A drone's spray tank rests on two level rails, one on each side, fixed between upright legs.

- The legs are round 6061 tubes, 18 mm outside, with axes 220 mm apart. The rail joins them for good and helps to keep them square.
- The tank sits on a rubber strip, 12 mm wide and 170 mm long, centred along the rail's top.
- The tank's belly hangs between the rails. Its side is 11 mm from the rail's centreline.
- Tank and liquid weigh 6.6 kg. In a 2 g landing each rail carries 65 N.
- Spilled fertiliser runs over it, and water must not stay inside.
- 600 a year.

I use 6061 box section, 12 x 15 x 1.5 mm, sawn to length and welded to legs of the same alloy. The 12 mm width matches the rubber strip and leaves 5 mm to the tank's belly. The taller side stands upright, where it resists bending. With 65 N spread over the strip, the moment is 65 / 4 x (220 - 85) = 2,200 N mm. On a section modulus of 277 mm³ that is 8 MPa from the tank alone. What the legs add in a hard landing is to be tested at the welds.

Each end is coped to the leg's 9 mm radius, so the box meets the round tube closely all round and the weld has no wide gap to fill. The blank is cut 206 mm long, which leaves 0.3 mm at the tips of the cope for fitting up.

Welding both ends would seal the box, and hot air would blow through the last of the weld. A 3 mm hole in the underside, 40 mm from the middle, lets it out and later drains any water.

The model, in FreeCAD:

```python
"""Side rail."""

import math
import FreeCAD as App
import Part
from FreeCAD import Vector

LEG_Y = 110
LEG_D = 18
RAIL_W = 12
RAIL_H = 15
RAIL_WALL = 1.5
RAIL_VENT, RAIL_VENT_X = 3, -40  # a hole in each rail's underside lets the air out while both ends are welded shut, and drains it
RAIL_SHORT = math.sqrt(LEG_D**2 - RAIL_W**2) / 2 + 0.3  # from the leg's axis to the tips of the coped end
span = 2 * LEG_Y
length = span - 2 * RAIL_SHORT

outer = Part.makeBox(length, RAIL_W, RAIL_H, Vector(-length / 2, -RAIL_W / 2, -RAIL_H / 2))
bore = Part.makeBox(
    length + 2,
    RAIL_W - 2 * RAIL_WALL,
    RAIL_H - 2 * RAIL_WALL,
    Vector(-length / 2 - 1, -RAIL_W / 2 + RAIL_WALL, -RAIL_H / 2 + RAIL_WALL),
)
tube = outer.cut(bore)

leg = Part.makeCylinder(LEG_D / 2, 2 * RAIL_H, Vector(span / 2, 0, -RAIL_H))
tube = tube.cut(leg)
tube = tube.cut(leg.rotated(Vector(0, 0, 0), Vector(0, 0, 1), 180))

vent = Part.makeCylinder(RAIL_VENT / 2, RAIL_H, Vector(RAIL_VENT_X, 0, -RAIL_H))
tube = tube.cut(vent)

result = tube.removeSplitter()
Part.show(result)
```
